We need a bracket that holds a robot arm's cable bundle still, just below the rotating base joint. The bundle runs up the joint's axis and twists above the bracket.

Datum: the joint axis is x = y = 0, and z is height above the foot.

- **Fixing:** two M4 screws from below, at x = 76, y = 26 and 44. They pass through 8 mm diameter spacers whose lower ends are at z = 157.
- **Clamp:** it seats on the plane y = 11, with the bundle on the −y side. Its two M4 screws run along y at x = ±25, z = 130. Its bar is 62 mm long and 12 mm high. Only the −y side can be reached when it is closed.
- **Keep clear:** a pulley and belt within 40 mm of the axis, the belt leaving toward −x, and a tube and screws. None reaches below z = 153.
- **Load:** a 50 N tug along the bundle, either way.

It sits inside a sealed, dry housing. We build 300 a year.

The fixing face is horizontal and the clamp face vertical, so one bend joins them. At 300 a year, laser-cut 3 mm S235 needs no tooling. Zinc plating protects it.

The shelf is 32 mm wide and starts at x = 58, 18 mm outside the belt's space. From it a leg drops, and a 24 mm high arm reaches across the axis. The arm's top edge is at z = 142, 11 mm below the tube. Its tip runs 2 mm past the clamp bar.

The bend runs the shelf's full width and ends at free edges, so it needs no relief cuts. 

Two 5.4 mm holes take pressed-in M4 nuts. They stay in place on the side that nobody can reach.

At the first 4.5 mm screw hole, the tug's 76 mm lever gives a shear stress of 3 × 50 × 76 / (27.5 × 3²) = 46 MPa. Its 26 mm lever adds 50 × 26 / (27.5 × 3² / 6) = 32 MPa of bending. Both are low for S235.

CAD program (CadQuery, mm):

```python
"""Harness hanger. Its origin lies at x = 0, y = 14, z = 154 of the brief's datum; the axes point the same way."""

import cadquery as cq

CLEARANCE = {3: 3.4, 4: 4.5, 5: 5.5, 6: 6.6, 8: 9}
DECK_UNDER = 178
BRACKET_THICK = 3
BRACKET_R = 3
DECK_SPOT = DECK_UNDER + 2
CLAMP_SPAN, CLAMP_BAR, CLAMP_SPACER = 50, (62, 12, 2), (8, 22)  # the harness is held flat under a bar
BASE_CLAMP_AT, HANGER_FOOT, HANGER_ARM, CLINCH = 130, (58, 90, 37), 24, (5.4, 0.9, 7.9, 2)
HANGER_Z = DECK_SPOT - 1 - CLAMP_SPACER[1] - BRACKET_THICK
HANGER_SCREWS = [(76, 12), (76, 30)]


def bent_section(plane, shelf, leg):
    """Sheet bent once: a shelf along the sketch's x, and a leg that hangs from it."""
    t = BRACKET_THICK
    return (
        plane.moveTo(-t, -leg)
        .lineTo(0, -leg)
        .lineTo(0, -BRACKET_R)
        .tangentArcPoint((BRACKET_R, 0), relative=False)
        .lineTo(shelf, 0)
        .lineTo(shelf, t)
        .lineTo(BRACKET_R, t)
        .tangentArcPoint((-t, -BRACKET_R), relative=False)
        .close()
    )


HANGER_NUTS = [(x, BASE_CLAMP_AT - HANGER_Z) for x in (-CLAMP_SPAN / 2, CLAMP_SPAN / 2)]


def hanger_arm():
    """The hanger's leg and arm, below its bend."""
    (x0, x1, _), tip, level = HANGER_FOOT, -CLAMP_BAR[0] / 2 - 2, HANGER_NUTS[0][1]
    low, high = level - HANGER_ARM / 2, level + HANGER_ARM / 2
    arm = (
        cq.Workplane("XZ")
        .polyline([(x0, -BRACKET_R), (x0, high), (tip, high), (tip, low), (x1, low), (x1, -BRACKET_R)])
        .close()
        .extrude(BRACKET_THICK)
        .edges("|Y and (not >Z)")
        .fillet(5)
    )
    nuts = cq.Workplane("XZ").pushPoints(HANGER_NUTS).circle(CLINCH[0] / 2).extrude(BRACKET_THICK)
    return arm.cut(nuts)


x0, x1, shelf = HANGER_FOOT
screw_holes = cq.Workplane("XY").pushPoints(HANGER_SCREWS).circle(CLEARANCE[4] / 2).extrude(BRACKET_THICK)
hanger = (
    bent_section(cq.Workplane("YZ", origin=(x0, 0, 0)), shelf, BRACKET_R + 1)
    .extrude(x1 - x0)
    .union(hanger_arm())
    .cut(screw_holes)
)

result = hanger
```
